All wiring of a motor-driven camera head ends in one housing on its base, behind the neck. Please design that housing, without its lid.

It stands on a flat 8 mm plate that can be drilled from below. Datum is the middle of its footprint, x to the right for someone facing its front wall. Panel sockets screw into its walls, 16 mm above the plate. Front wall: M8 x 1 at x = -25.5, -8.5 and 25.5, M12 x 1 at x = 8.5. Back wall: M20 x 1.5 at x = -20, M25 x 1.5 at x = 16.

Inside stands a relay, 38 x 11 mm and 25 mm high, centred 6 mm forward of the datum, on feet with M2 holes 44 mm apart. The housing is wired on the bench and must open from above once in place. Room: 90 x 50 x 40 mm. It sees only plugging by hand, indoors. Two a year.

Six threaded sockets and a lid on top suggest a box milled from one block of 6061, open upwards. At two a year a block needs no tooling, and the threads go straight into its walls.

It measures 80 x 44 x 31 mm. Each wall is as thick as its job asks. The front is 3 mm, three turns of the 1 mm threads. The back is 5 mm, a little over three turns at 1.5 mm pitch. The ends are 7 mm, because they take two M3 screws from the plate below and four M2.5 screws from the lid.

That leaves a pocket of 66 x 36 mm, 28 mm deep, so the relay has 3 mm above it. The M25 hole ends 0.5 mm above the 3 mm floor and leaves 2.5 mm of wall under the lid. The pocket's corners have a 4.5 mm radius for the cutter. Two M2 threads in the floor hold the relay.

The model, in CadQuery:

```python
"""Connector box. The middle of its footprint, the brief's datum, lies at (10, 119, 9.5); the front wall faces -y."""

import cadquery as cq

THICK = 9.5
PITCH_OF = {2: 0.4, 2.5: 0.45, 3: 0.5, 4: 0.7, 5: 0.8, 8: 1, 12: 1, 20: 1.5, 25: 1.5}
M3_DEPTH = 7.5  # the blind threads in the end walls go FOOT_H deeper, to 9 mm
FOOT_H = 1.5
BOX_X, BOX_Y, BOX_SIZE, BOX_WALL, BOX_END, BOX_BACK, BOX_CORNER = 10, 119, (80, 44, 31), 3, 7, 5, 4
BOX_FRONT, BOX_REAR, BOX_MIDDLE, BOX_TOP = BOX_Y - BOX_SIZE[1] / 2, BOX_Y + BOX_SIZE[1] / 2, THICK + 16, THICK + BOX_SIZE[2]
BOX_ENDS = [s * (BOX_SIZE[0] - BOX_END) / 2 for s in (-1, 1)]
LOOM_SOCKET, RACK_SOCKET = [(0, x) for x in (-10, 26)]
INLET_PITCH = 17
BOX_INLETS = [(BOX_X + (k - 1.5) * INLET_PITCH, 0) for k in range(4)]  # pan switch, pitch motor, lean motor, lean switch
PITCH_INLET, LEAN_INLET, SWITCH_INLETS = BOX_INLETS[1], BOX_INLETS[2], BOX_INLETS[::3]
RELAY_FEET = 44


def tapped_holes(plane, points, thread, depth):
    """Blind threads with their pointed core holes, going down from the plane."""
    core = thread - PITCH_OF[thread]
    core_depth = depth + 2 * PITCH_OF[thread]
    hole = (
        cq.Workplane("XZ")
        .polyline([
            (0, 0),
            (thread / 2, 0),
            (thread / 2, -depth),
            (core / 2, -depth),
            (core / 2, -core_depth),
            (0, -core_depth - 0.3 * core),
        ])
        .close()
        .revolve(360, (0, 0), (0, 1))
        .val()
    )
    return cq.Workplane(plane).pushPoints(points).eachpoint(lambda loc: hole.moved(loc), useLocalCoordinates=True)


width, depth, height = BOX_SIZE
bottom = cq.Plane((BOX_X, BOX_Y, THICK), (1, 0, 0), (0, 0, -1))
top = cq.Plane((BOX_X, BOX_Y, BOX_TOP), (1, 0, 0), (0, 0, 1))
front = cq.Workplane("XZ", origin=(0, BOX_FRONT, BOX_MIDDLE))
rear = cq.Workplane("ZX", origin=(0, BOX_REAR, BOX_MIDDLE))
floor = cq.Workplane("XY", origin=(BOX_X, BOX_Y - 6, THICK + BOX_WALL))

cavity = (
    cq.Workplane("XY", origin=(BOX_X, BOX_Y + (BOX_WALL - BOX_BACK) / 2, THICK + BOX_WALL))
    .box(width - 2 * BOX_END, depth - BOX_WALL - BOX_BACK, height - BOX_WALL, centered=(True, True, False))
    .edges("|Z")
    .fillet(BOX_CORNER + 0.5)
)

box = (
    cq.Workplane("XY", origin=(BOX_X, BOX_Y, THICK))
    .box(width, depth, height, centered=(True, True, False))
    .edges("|Z")
    .fillet(BOX_CORNER)
    .cut(cavity)
)
box = box.copyWorkplane(rear).pushPoints([RACK_SOCKET]).hole(25, BOX_BACK + 2)  # M25 x 1.5
box = box.copyWorkplane(rear).pushPoints([LOOM_SOCKET]).hole(20, BOX_BACK + 2)  # M20 x 1.5
box = box.copyWorkplane(front).pushPoints([LEAN_INLET]).hole(12, BOX_WALL)  # M12 x 1
box = box.copyWorkplane(front).pushPoints([PITCH_INLET, *SWITCH_INLETS]).hole(8, BOX_WALL)  # M8 x 1
box = box.cut(tapped_holes(bottom, [(x, 0) for x in BOX_ENDS], 3, M3_DEPTH + FOOT_H))
box = box.cut(tapped_holes(top, [(x, y) for x in BOX_ENDS for y in (-15, 15)], 2.5, 5))
box = box.copyWorkplane(floor).pushPoints([(s * RELAY_FEET / 2, 0) for s in (-1, 1)]).hole(2, BOX_WALL)

result = box
```
